Bare copper cables of 25 to 240 mm², up to 22 mm across, are clamped in a 400 A AC switch. A box round the terminal bar is drawn forward by a screw and pulls the cable against the bar's back.

- Pit: 39.5 mm wide and 30.6 mm along the cable. It is 83 mm deep from its floor to the hood in front.
- Terminal bar and pressure plate: 30 mm wide, together 9 mm thick, fixed from 32.5 to 41.5 mm above the pit's floor. Both pass through the box.
- Screw: M12, tightened to 14 N·m against the pressure plate. It ends in a foot 15 mm across and 1.5 mm thick, which stays inside the box.
- The cable must centre itself under the screw.
- Mass: 200 g at most.

Yearly need: 120,000.

The screw pulls with about 14 / (0.2 × 0.012) = 5.8 kN, and the box must carry it round a single phase. Steel would make a magnetic ring there, and at this volume steel or brass would exceed 200 g. I use 6061-T6 aluminium, at about 90 g.

The section is constant, so it is extruded, sawn to 30 mm, drilled and tapped. Tin plating separates the aluminium from the copper cable.

The floor is 7.5 mm thick. As a freely supported beam 35 mm long it sees 5,830 × 35 / 4 / (30 × 7.5² / 6) = 181 MPa, below yield. The side walls are 4 mm thick and leave 31 mm for the bar.

Two ridges 2.5 mm high form a shallow vee that centres the cable. Wide open, the box takes 24.4 mm across. The roof rises to a boss with 17 mm of thread, since aluminium threads are weaker than the screw's. The box is 60 mm high, so it can travel 22.5 mm and still clear the hood.

The model, in OpenSCAD:

```openscad
// Clamp frame.

$fn = 96;

WALL = 2.5;
SEAT = 32;
COPPER = 3;
TAIL_T = 5;
TAIL_Z = SEAT + COPPER;
STEEL = 4;
PLATE_Z = TAIL_Z + TAIL_T;
CLAMP_M = 12;
FOOT_T = 1.5;
CAGE_LENGTH = 30;
CAGE_HALF = 19.5;
CAGE_WALL = 4;
CAGE_FLOOR = 7.5;
CAGE_THREAD = 17;
VEE_HALF = 8;
VEE_DEPTH = 2.5;
CAGE_ROOF = PLATE_Z + STEEL + FOOT_T - WALL;
CAGE_TOP = CAGE_ROOF + CAGE_THREAD;
eps = 0.01;

// Rounds the outer corners of a profile
module fillet(r) {
    offset(r = r) offset(delta = -r) children();
}

module holes(points, d, zs) {
    for (p = points)
        translate([p[0], p[1], zs[0] - eps])
            cylinder(d = d, h = zs[1] - zs[0] + 2 * eps);
}

// two ridges centre the conductor under the screw
module vee() {
    ridge = CAGE_FLOOR + VEE_DEPTH;
    for (side = [0, 1])
        mirror([side, 0])
            polygon([
                [0.5, CAGE_FLOOR - eps],
                [VEE_HALF + 4.5, CAGE_FLOOR - eps],
                [VEE_HALF + 4.5, CAGE_FLOOR],
                [VEE_HALF + 2, ridge],
                [VEE_HALF - 0.5, ridge],
                [0.5, CAGE_FLOOR]
            ]);
}

module window() {
    half = CAGE_HALF - CAGE_WALL;
    difference() {
        fillet(2)
            translate([-half, CAGE_FLOOR])
                square([2 * half, CAGE_ROOF - CAGE_FLOOR]);
        vee();
    }
}

module cage_section() {
    roof = CAGE_ROOF;
    crest = CLAMP_M - 2;
    difference() {
        fillet(4)
            polygon([
                [-CAGE_HALF, 0],
                [CAGE_HALF, 0],
                [CAGE_HALF, roof + 6],
                [crest, CAGE_TOP],
                [-crest, CAGE_TOP],
                [-CAGE_HALF, roof + 6]
            ]);
        window();
    }
}

// Rising box, extruded: folded steel would yield under the screw's 6 kN and be a magnetic ring round 400 A
module cage() {
    difference() {
        rotate([90, 0, 0])
            linear_extrude(height = CAGE_LENGTH, center = true)
                cage_section();
        holes([[0, 0]], CLAMP_M, [CAGE_ROOF, CAGE_TOP]);
    }
}

cage();
```
